Inside a worm gear unit this shaft carries the bronze wheel and passes its torque, 42 N m at most, to a 19.01 mm machine shaft that slides in, with a 6 × 6 × 40 mm key. Measured from the wheel's middle toward the machine, two 30 × 55 × 13 mm bearings lie at -38 to -25 and 26.5 to 39.5 mm, and 30 mm seals at -47 to -40 and 40.5 to 47.5 mm. The wheel has a 36 mm bore, a hub 30 mm long and a 10 × 8 × 28 mm key; a loose 10 mm sleeve fills the space to the first bearing. The case spans -49 to 53.5 mm, and beyond it a room 35 mm wide and 16 mm deep is free for locking the shaft endways; a key reaches into it from below, through a 10 mm hole 8 mm from the case. It runs in oil; 400 a year.

The walls are the tight point, with a 19.03 mm bore inside 30 mm bearings. The broached keyway leaves 2.3 mm at its corners under the journals. The wheel's key seat is a quarter turn away from it, which keeps 3.5 mm of steel under that seat.

I turn the shaft from C45 and grind both journals and the wheel's seat in one holding. The seat is 36.04 mm, a press fit. The wheel goes on against a 42 mm collar at 15 mm. The seat ends 0.5 mm short of the first bearing, so that bearing rests on the sleeve and not on the step.

At 42 N m the wheel's key presses with 42,000 / 18 / (18 × 3) = 43 MPa. Outside the case, a 29 mm end, 14 mm long, takes two M6 set screws that lock the shaft endways.

CAD program (build123d, mm):

```python
"""Hollow shaft. The worm wheel's hub; the origin is the wheel's middle, and +z points to the machine. Two set screws in its 29 mm end lock it to the machine shaft."""

from build123d import *

WORM_X = -171.5
M6 = (6, 1)
EDGE = 0.5
LEAD_IN = 1
TIGHT = 0.012
INPUT_KEY = (6, 6, 40, 3.5, 2.8)
WHEEL_KEY = (10, 8, 28, 5, 3.3)
WHEEL_BEARING = (30, 55, 13)  # 6006
SHAFT_END_BORE = 19.03
CASE_RIGHT_X = -118
CASE_LEFT_X = -209.5
SIDE_COVER_T = 11
COLLAR_SCREW_AT = 8
RIGHT_BEARING_X = -132
CASE_LEFT, CASE_BEARING, CASE_RIGHT = (x - WORM_X for x in (CASE_LEFT_X, RIGHT_BEARING_X, CASE_RIGHT_X))  # from the worm's axis
WHEEL_HUB_L = 30
WHEEL_BORE, WHEEL_SEAT_D, SPACER_D = 36, 36.04, 42
SHAFT_COLLAR = (29, 14)  # diameter and length of the hollow shaft beyond the case
DOWN = (Align.CENTER, Align.CENTER, Align.MAX)


def outline(points):
    """A flat face through the points, facing up."""
    face = Face(Wire.make_polygon(points))
    return face if face.normal_at().Z > 0 else Face(Wire.make_polygon(points[::-1]))


def half_section(*points):
    """The section (radius, z) of a piece that is round about z."""
    return Plane.XZ * outline(points)


def keyseat(key, shaft_d, z, corner=0.0):
    """A round-ended seat on the +x side of a shaft along z."""
    width, height, length, depth, _ = key
    with BuildPart() as seat:
        with BuildSketch(Plane((shaft_d / 2 - depth, 0, z), (0, 0, 1), (1, 0, 0))):
            SlotOverall(length, width)
        extrude(amount=height)
        if corner:
            fillet(seat.edges().group_by(Axis.X)[0], corner)
    return seat.part


def keyed_bore(key, bore, corner=0.0):
    with BuildSketch() as section:
        Circle(bore / 2)
        Rectangle(bore / 2 + key[4], key[0], align=(Align.MIN, Align.CENTER))
        if corner:
            fillet(vertices().group_by(Axis.X)[-1], corner)
    return section.sketch


def collar_screw_places(radius):
    """In the hollow shaft's coordinates: opposite the keyway, and a quarter turn on."""
    return [Rot(0, 0, angle) * Location((radius, 0, CASE_RIGHT + COLLAR_SCREW_AT), (0, 90, 0)) for angle in (180, 270)]


bore, journal, seat, shoulder = SHAFT_END_BORE / 2, (WHEEL_BEARING[0] + TIGHT) / 2, WHEEL_SEAT_D / 2, WHEEL_BORE / 2
left, collar, right, end = CASE_LEFT - SIDE_COVER_T, WHEEL_HUB_L / 2, CASE_RIGHT + SHAFT_COLLAR[1], SHAFT_COLLAR[0] / 2
left_step, right_step = CASE_LEFT + WHEEL_BEARING[2] + 0.5, CASE_BEARING - WHEEL_BEARING[2]
with BuildPart() as shaft:
    revolve(half_section((bore, left), (journal - EDGE, left), (journal, left + LEAD_IN), (journal, left_step), (seat - EDGE, left_step), (seat, left_step + EDGE), (seat, collar),
                         (SPACER_D / 2, collar), (SPACER_D / 2, collar + 5), (shoulder, collar + 9), (shoulder, right_step), (journal, right_step),
                         (journal, CASE_RIGHT - 2 * LEAD_IN), (end, CASE_RIGHT), (end, right - EDGE), (end - EDGE, right), (bore, right)))
    chamfer(shaft.edges().filter_by(GeomType.CIRCLE).group_by(SortBy.RADIUS)[0], EDGE)
    extrude(keyed_bore(INPUT_KEY, SHAFT_END_BORE), right - left, both=True, mode=Mode.SUBTRACT)
    add(keyseat(WHEEL_KEY, WHEEL_BORE, 0).rotate(Axis.Z, -90), mode=Mode.SUBTRACT)
    with Locations(*collar_screw_places(end)):
        Cylinder(M6[0] / 2, end, align=DOWN, mode=Mode.SUBTRACT)

result = shaft.part
```
